Water from a cleaning cloth must not drip through the slits of a drum's lid on to live equipment below. The slits are 1.2 mm wide: a circle just inside the drum's wall (260 mm inside radius), a circle from 155 to 156.2 mm round a tower plate, and a straight seam along the x axis between the two. Below them lie a rim from 247 mm radius outward (welded to the wall all round), a ring from 146 to 165 mm and arms 48 mm wide, all 2 mm under the lid; 10 mm spacers stand on these and on their lugs at (±84, ±145.5), (±207, ±14) and at a radius of 240 mm, four 22 mm washers at 137.5 mm radius space the ring from the tower plate, and the lid comes off for service; 200 a year.

Three separate strips would leave joints where the slits meet, just where water collects. The gasket is therefore one piece, laser-cut from 3 mm closed-cell foam. The lid presses it to 2 mm, by a third of its height, and the spacers stop the squeeze there.

The outer ring is 8 mm wide and ends at 259.8 mm radius, so it backs the slit at the wall and lies wholly on the rim. The inner ring and the seam strip are 13 mm wide and centred on their slits, with almost 6 mm of foam on each side.

The spacers and washers set that width: the nearest spacers stand 0.9 mm outside the inner ring and 2.5 mm beside the seam strip, and the washers 0.6 mm inside the inner ring. The piece is bonded to the ring and arms below, so the inner ring and the seam strip stay in place when a lid half is lifted. The outer ring lies loose on the rim, and can stick to the lid and come up with it. It must be bonded to the rim as well, once the tower plate is in place and before the lid goes on.

CAD program (FreeCAD, mm):

```python
"""Lid gasket."""

import FreeCAD as App
import Part
from FreeCAD import Vector

SKIN = 2  # sheet of all shells
WELD_GAP = 0.2  # a side; a shell is strapped round its disc and tacked, and its own seam is closed last
LID_GAP = 1.2  # a side: room for a rolled shell's girth and roundness
DRUM_D = 524
GASKET_T, GASKET_RIM_W, GASKET_SEAM_W = 3, 8, 13  # closed-cell EPDM, pressed to 2
TOWER_D = 310

outer, slit = DRUM_D / 2 - SKIN - WELD_GAP, (TOWER_D + LID_GAP) / 2

rim = Part.makeCylinder(outer, GASKET_T).cut(Part.makeCylinder(outer - GASKET_RIM_W, GASKET_T))
bar_l = 2 * outer - GASKET_RIM_W
bar = Part.makeBox(bar_l, GASKET_SEAM_W, GASKET_T, Vector(-bar_l / 2, -GASKET_SEAM_W / 2, 0))
disc = Part.makeCylinder(slit + GASKET_SEAM_W / 2, GASKET_T)
gasket = rim.multiFuse([bar, disc])
gasket = gasket.cut(Part.makeCylinder(slit - GASKET_SEAM_W / 2, GASKET_T)).removeSplitter()

result = gasket
Part.show(result)
```
